- Job: let a castor be bolted tightly through a hollow arm without denting it.
- The arm is a square steel tube, 20 mm outside with 2 mm walls, lying level. The bolt passes through it vertically, on its centreline. There the top and bottom walls each have a 12.2 mm hole, which takes the piece.
- Datum: the arm's underside. The castor's plate bears at 0 and the nut at 20 mm.
- Bolt: M8, drawn to a clamping force of 8 kN. The nut is 13 mm across flats.
- The piece stays in the arm for good when the castor is changed.
- Outdoors, wet; coated together with the arm.
- Needed: 80 a year.

Without support, 8 kN would push in the tube's 2 mm walls, which span 16 mm inside. A bush as long as the arm is high, 20 mm, takes the force straight from plate to nut.

The bore is 9 mm, the normal clearance for M8. With 12 mm outside, the section is π/4 × (12² − 9²) = 49 mm², so 8 kN gives 162 MPa, below the 235 MPa yield of S235. That diameter also slips into the arm's 12.2 mm holes with 0.2 mm of play, leaves 2 mm to each side wall inside the tube, and the 13 mm nut covers it.

S235 welds readily to the arm, which keeps the bush in place. It is a plain ring, drilled and parted off from bar, then faced, because its length decides whether bush or tube carries the clamp.

The model, in FreeCAD:

```python
"""Arm bush."""

import FreeCAD as App
import Part
from FreeCAD import Vector

CLEAR = {3: 3.4, 4: 4.5, 5: 5.5, 6: 6.6, 8: 9, 10: 11}  # ISO 273 clearance holes
TUBE = 20
ARM_BUSH = 12

bush = Part.makeCylinder(ARM_BUSH / 2, TUBE)
bush = bush.cut(Part.makeCylinder(CLEAR[8] / 2, TUBE + 2, Vector(0, 0, -1)))

result = bush
Part.show(result)
```
